- One of two equal pins that enter a prosthetic hand's knuckle block from opposite sides. Each is the hinge of two fingers.
- Distances from the hand's middle plane, along the pivot axis:
  - finger slots 5.8 wide, centred at 7 and 21; tongues 5.2 wide with 4.5 bores
  - block bore 4.5, from the outside in to 4.1
  - then a hole 3.8 fore and aft by 3.6 high, to 1.7
  - then a slot, open below, shared with the other pin
  - outside, a seat 6.0 by 3.8 with its floor at 25.6; the block ends at 27
- Each finger pulls up on the pin with 22 N and swings 90°. Nothing pulls along the pin.
- It must push in by hand and come out again for repairs.
- 40 a year, in sweat and up to 40 °C.

Two fingers at 22 N put 44 N on this pin, all of it upward. Its prongs therefore stand side by side: they spring fore and aft to snap, and take the pull on edge.

The pin is 4.1 mm wide with flats 3.4 mm apart, top and bottom. It stays solid through the outer finger. The slit is only the last 7.2 mm and ends within the inner finger's tongue. The barbs spread to 4.5 mm behind the 3.8 mm hole, inside the open slot, where they can be squeezed to release the pin. It stops 0.4 mm short of the middle, so the two pins don't meet.

The oblong head, 5.6 by 3.4 mm, keeps the pin from turning and stands 1.2 mm proud of the block.

PETG takes the snap, which would crack PLA. The pin is printed solid, lying on one flat, so the prongs bend along the strands.

CAD program (build123d, mm):

```python
"""Knuckle pin."""

from build123d import *

FINGER_PITCH = 14
BORE, PIN_D, PIN_FLAT = 4.5, 4.1, 3.4
SLOT_W = 5.8
HEAD_W = 5.6
BARB, BARB_L, BARB_LAND = 0.35, 1, 0.5  # the land is one strand wide, so that a barb prints to its full height
BARB_ROOM = 0.3  # between a barb's square back and its ledge when the pin's head is seated
SLIT_L, PRONG_T = 7.2, 1.3  # a prong strains 1.5 % as it snaps, and its tip takes 0.43 of the 0.75 that the slit leaves it
SNUG = 0.1  # on a face of a pin, where it doesn't turn
KNUCKLE_SEAT, PUSH_SLOT_W = 25.6, 3.4
LONG_HEAD = 2.6
KNUCKLE_CHEEK = (FINGER_PITCH - SLOT_W) / 2  # half the wall between the middle and ring fingers


def slab(x0, x1, y0, y1, z0, z1):
    return Solid.make_box(x1 - x0, y1 - y0, z1 - z0, Plane((x0, y0, z0)))


def split_shank(grip, cheek, below, above):
    """A split shank along -x from under its head, flat below to print lying.
    Its barbs are as wide as the bearing bore, and catch behind the narrower hole in the last cheek."""
    barb, neck, end = BORE / 2, BORE / 2 - BARB - SNUG, -grip - BARB_ROOM - BARB_L
    shoulder, waist = end + BARB_L, cheek + SNUG - grip
    with BuildPart() as shank:
        with BuildSketch():
            Polygon((0, 0), (0, PIN_D / 2), (shoulder, PIN_D / 2), (shoulder, barb), (shoulder - BARB_LAND, barb), (end, neck), (end, 0), align=None)
        revolve(axis=Axis.X)
        add(slab(end, 0, -BORE, BORE, -below, above), mode=Mode.INTERSECT)
        with BuildSketch():
            Polygon((shoulder, neck), (waist, neck), (waist + 1.5, barb), (shoulder, barb), align=None)
            mirror(about=Plane.XZ)
            with Locations((end, 0)):
                SlotOverall(2 * SLIT_L, PIN_D - 2 * PRONG_T)
        extrude(amount=BORE, both=True, mode=Mode.SUBTRACT)
    return shank.part


grip = KNUCKLE_SEAT - PUSH_SLOT_W / 2
cheek = KNUCKLE_CHEEK - PUSH_SLOT_W / 2

with BuildPart() as pin:
    add(split_shank(grip, cheek, PIN_FLAT / 2, PIN_FLAT / 2))
    with BuildSketch(Plane.YZ):
        RectangleRounded(HEAD_W, PIN_FLAT, 0.6)
    extrude(amount=LONG_HEAD)

result = pin.part
```
